An aileron is cut from a hollow plastic profile, and its outer end needs closing. The same piece meets the last hinge. Measure x outward from the profile's cut end, on the hinge axis.

- Profile: nose radius 7.24 mm about the hinge, straight sides to a trailing edge 1.6 mm thick, 45 mm behind the hinge.
- A 6 mm rod runs along the hinge and out through the end.
- The fixed hinge's face is at x 6.
- The aileron is 629 mm long, of ABS, and held lengthwise at its inner end. It has to grow freely from 20 to 40 °C, yet not wander far if that end comes loose.
- Turns 20 degrees each way, beside fixed skins.
- Two per aircraft, 80 a year, for either hand.

Heat sets the one size that matters. ABS grows by about 0.00009 per degree, so 629 mm over 20 degrees gives 1.1 mm. I put a boss round the rod that ends at x 4, which leaves 2 mm to the hinge. The aileron can grow, and if its inner end comes loose the boss stops it after 2 mm.

The rest is a 1 mm plate with the profile's own outline, bonded over the open end. It adds no edge that could catch the skins as the aileron turns. The boss is 11 mm across, inside the nose's 14.5 mm, and its face is square to the rod so that it can rub on the hinge. The hole is 6.2 mm, a sliding fit on the rod.

I sinter it in PA12: the thin plate and its boss come out in one piece, and nylon rubs well. The outline is symmetrical about the chord, so the cap turns over for the other wing.

The part in CadQuery (millimetres):

```python
"""Aileron cap."""

import math
import cadquery as cq

WING_FOIL = [(0, 0, 0), (0.5, 1.3, -1), (2, 2.8, -2), (5, 4.6, -2.9), (10, 6.6, -3.6), (18, 8.6, -4), (28, 9.9, -4), (40, 10.2, -3.6),
             (52, 9.5, -3.1), (64, 7.8, -2.4), (76, 5.3, -1.6), (88, 2.65, -0.8), (100, 0, 0)]
SKIN = 0.9
AILERON_CHORD = 45
AILERON_GAP = 5
PIN_D = 6
END_FLOAT = 2


def polar(radius, degrees):
    return radius * math.cos(math.radians(degrees)), radius * math.sin(math.radians(degrees))


WEDGE = [WING_FOIL[-3][k] / (100 - WING_FOIL[-3][0]) for k in (1, 2)]  # slopes of the wing's straight tail


def surface_outline(chord, radius):
    """A control surface's section about its hinge: a round nose and a straight tail."""
    tangent = polar(radius, 90 - math.degrees(math.asin((radius - 0.8) / chord)))
    return (
        cq.Workplane("YZ")
        .moveTo(*tangent)
        .threePointArc((-radius, 0), (tangent[0], -tangent[1]))
        .lineTo(chord, -0.8)
        .lineTo(chord, 0.8)
        .close()
    )


AILERON_NOSE = (AILERON_CHORD - SKIN) * (WEDGE[0] - WEDGE[1]) / 2 + SKIN
play = END_FLOAT

boss = cq.Workplane("YZ").circle(11 / 2).extrude(AILERON_GAP + 1 - play)

result = (
    surface_outline(AILERON_CHORD, AILERON_NOSE)
    .extrude(1)
    .union(boss)
    .faces(">X")
    .workplane(origin=(0, 0, 0))
    .hole(PIN_D + 0.2)
)
```
